- Encloses the sides and rear of a robot's base, from 32 to 256 mm above the floor.
- Datum: robot centre, front toward -y. Wall line: (284, -42), (213, 187), (106, 267), and mirrored.
- Foot: studs Ø4 with Ø7 heads, 2 mm under the head, at (±260.9, -7.1) and (±213.3, 145.7).
- Top: M3 screws come down through the deck at (±243.2, -7.4), (±195.6, 145.4) and (±142.0, 203.9).
- It must draw off rearward with the robot standing, past a switch 32 across that hangs from the deck at (197, 95).
- The rear wheel's frame reaches y = 263.
- A scanner at (0, -192) looks out between heights 154 and 188, to 120° either side of straight ahead.
- Rear wall: seven devices with 16 mm necks, at height 205 (x ±15, ±45) and 178 (x 0, ±30).
- Warm air must get out. 100 needed yearly.

Five flat walls in one piece suit laser cutting and bending, and 100 a year don't pay for a mould. I use 1.5 mm 5052, which bends without cracking, and paint it.

A 38 mm flange runs round the top and holds clinch nuts for the deck's screws. At the bottom only the two side walls have flanges, 19 mm wide: on the rear wall one would run into the wheel's frame. Slots of 4.5 mm in these flanges run forward from the studs and widen to 12 mm at the mouth, so the shell slides on without a screw at the foot. A 36 mm slot in the top flange passes the hanging switch.

The scanner's opening runs 150 mm back along each side wall, which clears the view to 141°. The rear wall has seven 16.2 mm holes and two rows of vent slots, low and high.

The model, in CadQuery:

```python
"""Rear shell."""

import math
import cadquery as cq


def polar(radius, angle):
    return (radius * math.cos(math.radians(angle)), radius * math.sin(math.radians(angle)))


def grid(first, second):
    return [(a, b) for a in first for b in second]


def both(spots):
    """Spots on the right, and their mirror images on the left."""
    return [*spots, *((-x, *rest) for x, *rest in spots[::-1] if x)]


def along(a, b, run, depth=0):
    """The point that lies run along the line from a to b, and depth to its left."""
    length = math.dist(a, b)
    dx, dy = (b[0] - a[0]) / length, (b[1] - a[1]) / length
    return (a[0] + dx * run - dy * depth, a[1] + dy * run + dx * depth)


def turn_at(a, b, c):
    """How far the path a, b, c turns left at b, in radians."""
    return math.remainder(math.atan2(c[1] - b[1], c[0] - b[0]) - math.atan2(b[1] - a[1], b[0] - a[0]), math.tau)


def inset(path, depth):
    """The open path moved to its left."""
    out = [along(path[0], path[1], 0, depth)]
    for a, b, c in zip(path, path[1:], path[2:]):
        out.append(along(b, c, depth * math.tan(turn_at(a, b, c) / 2), depth))
    out.append(along(path[-2], path[-1], math.dist(path[-2], path[-1]), depth))
    return out


CLINCH_HOLE = 4.2
SHEET, SHEET_BEND = 1.5, 2
WHEEL_ANGLES = (-30, 90, 210)
WHEEL_FACE, WHEEL_FACE_HALF = 267, 106
CORNER_FRONT = along((0, 0), polar(1, WHEEL_ANGLES[0]), WHEEL_FACE, -WHEEL_FACE_HALF)
CORNER_WIDE = along((0, 0), polar(1, WHEEL_ANGLES[0]), WHEEL_FACE, WHEEL_FACE_HALF)
CORNER_SIDE, CORNER_REAR = (213, 187), (WHEEL_FACE_HALF, WHEEL_FACE)
BASE_OUTLINE = both([CORNER_FRONT, CORNER_WIDE, CORNER_SIDE, CORNER_REAR])
REAR_PATH = BASE_OUTLINE[1:-1]
BOTTOM_TOP = 32
MIDDLE_Z = 150
SLOT_TOP, SLOT_RUN = 188, 150
DECK_Z = 256
RIM_FLANGE, RIM_SCREW_DEPTH = 38, 29
SKIRT_FLANGE, SKIRT_SCREW_DEPTH = 19, 12
SEAM = 0.8
VENT_X, VENT_Z = range(-70, 71, 14), 100
SHELL_SCREWS = both([*(along(CORNER_WIDE, CORNER_SIDE, run, RIM_SCREW_DEPTH) for run in (45, 205)), along(CORNER_SIDE, CORNER_REAR, 67, RIM_SCREW_DEPTH)])
STUD_D = 4
STUD_PLAY = 0.5
SHELL_STUDS = both([along(CORNER_WIDE, CORNER_SIDE, run, SKIRT_SCREW_DEPTH) for run in (40, 200)])
STOP_BUTTON = (197, 95)
PANEL_Z, PANEL_HOLE = 205, 16.2
RELEASE_BUTTONS = grid((-30, 0, 30), [PANEL_Z - 27])  # wheels, lift and arm
MAIN_SWITCH, CHARGE_SOCKET, CONVERTER_FUSE, RELEASE_FUSE = grid((45, -45, 15, -15), [PANEL_Z])
REAR_PANEL = [MAIN_SWITCH, CHARGE_SOCKET, CONVERTER_FUSE, RELEASE_FUSE, *RELEASE_BUTTONS]


def prism(outline, z0, z1):
    """Extrudes a polygon from z0 to z1."""
    return cq.Workplane("XY", origin=(0, 0, z0)).polyline(outline).close().extrude(z1 - z0)


def folded(path, t, r, length, section):
    """A bent sheet from its section, drawn on a workplane: the metal lies to the left of path."""
    lefts = [turn_at(*path[k - 1:k + 2]) > 0 for k in range(1, len(path) - 1)]
    face = [0, *(r + t * left for left in lefts), 0]
    back = [0, *(r + t * (not left) for left in lefts), 0]
    outline = [*path, *inset(path, t)[::-1]]
    radii = face + back[::-1]

    section = section.moveTo(*outline[0])
    for k in range(1, len(outline)):
        a, b, c = outline[k - 1], outline[k], outline[(k + 1) % len(outline)]
        if radii[k]:
            run = radii[k] * math.tan(abs(turn_at(a, b, c)) / 2)
            section = section.lineTo(*along(b, a, run)).tangentArcPoint(along(b, c, run), relative=False)
        else:
            section = section.lineTo(*b)
    return section.close().extrude(length)


def wall_spans(path):
    """For each wall of a bent cover: its ends, and by how much its bends draw in at a unit of depth."""
    draws = [0, *(math.tan(turn_at(*path[k - 1:k + 2]) / 2) for k in range(1, len(path) - 1)), 0]
    return list(zip(path, path[1:], draws, draws[1:]))


def flange(span, z, way, width):
    """Folds a mitred flange inward from a wall's edge. Its outer face lies at z; way is 1 at the top and -1 at the bottom."""
    a, b, draw_a, draw_b = span
    bend, length = SHEET_BEND + SHEET, math.dist(a, b)
    start, end = (bend + 1) * draw_a + 0.3, length - (bend + 1) * draw_b - 0.3
    if not width:
        return prism([along(a, b, run, depth) for run, depth in ((start, 0), (end, 0), (end, SHEET), (start, SHEET))], *sorted((z - way * bend, z - way * 0.2)))
    origin, inward, onward = (cq.Vector(*along(a, b, *step), z) for step in ((start, 0), (start, 1), (start + 1, 0)))
    section = cq.Workplane(cq.Plane(origin, inward - origin, onward - origin))
    fold = folded([(0, -way * (bend + 1)), (0, 0), (bend + 1, 0)][::-way], SHEET, SHEET_BEND, end - start, section)
    ends = [(start, bend + 1), (end, bend + 1), (end - (width - bend - 1) * draw_b, width), (start + (width - bend - 1) * draw_a, width)]
    return fold.union(prism([along(a, b, *corner) for corner in ends], *sorted((z - way * SHEET, z))))


def shell(path, z0, z1, bottoms, tops, mitres=(0, 0)):
    """A faceted cover, with a flange of the given width, or none, at the bottom and top of each wall."""
    path = [along(path[0], path[1], SEAM), *path[1:-1], along(path[-1], path[-2], SEAM)]
    bend = SHEET_BEND + SHEET
    body = folded(path, SHEET, SHEET_BEND, z1 - z0 - 2 * bend, cq.Workplane("XY", origin=(0, 0, z0 + bend)))
    spans = [list(span) for span in wall_spans(path)]
    spans[0][2], spans[-1][3] = mitres
    for span, bottom, top in zip(spans, bottoms, tops):
        body = body.union(flange(span, z0, -1, bottom)).union(flange(span, z1, 1, top))
    return body


SEAM_MITRE = math.tan(turn_at(CORNER_FRONT, CORNER_WIDE, CORNER_SIDE) / 2)

cover = shell(REAR_PATH, BOTTOM_TOP, DECK_Z, (SKIRT_FLANGE, 0, 0, 0, SKIRT_FLANGE), [RIM_FLANGE] * 5, [SEAM_MITRE] * 2)

slot = [along(CORNER_WIDE, CORNER_SIDE, run, depth) for run, depth in ((-5, -3), (SLOT_RUN, -3), (SLOT_RUN, 3), (-5, 3))]
for side in (1, -1):
    cover = cover.cut(prism([(x * side, y) for x, y in slot], MIDDLE_Z, SLOT_TOP))

deck = cq.Workplane("XY", origin=(0, 0, DECK_Z))
rear = cq.Workplane("XZ", origin=(0, WHEEL_FACE, 0))
skirt = cq.Workplane("XY", origin=(0, 0, BOTTOM_TOP))
stud_slot = STUD_D + STUD_PLAY

cover = (
    cover
    # passes the stop switch as the shell is drawn back
    .cut(deck.pushPoints([(STOP_BUTTON[0], STOP_BUTTON[1] - 35)]).slot2D(70 + 36, 36, 90).extrude(2, both=True))
    .cut(rear.pushPoints(REAR_PANEL).circle(PANEL_HOLE / 2).extrude(2, both=True))
    .cut(rear.pushPoints([(x, VENT_Z + 15) for x in VENT_X]).slot2D(30 + 4, 4, 90).extrude(2, both=True))
    .cut(rear.pushPoints([(x, 233) for x in VENT_X]).slot2D(14 + 4, 4, 90).extrude(2, both=True))
    .cut(deck.pushPoints(SHELL_SCREWS).circle(CLINCH_HOLE / 2).extrude(2, both=True))
    .cut(skirt.pushPoints([(x, y - SKIRT_FLANGE) for x, y in SHELL_STUDS]).slot2D(2 * SKIRT_FLANGE + stud_slot, stud_slot, 90).extrude(2, both=True))
    # widens each slot's mouth
    .cut(skirt.pushPoints([(x - math.copysign(3, x), y - 14) for x, y in SHELL_STUDS]).circle(12 / 2).extrude(2, both=True))
)

result = cover
```
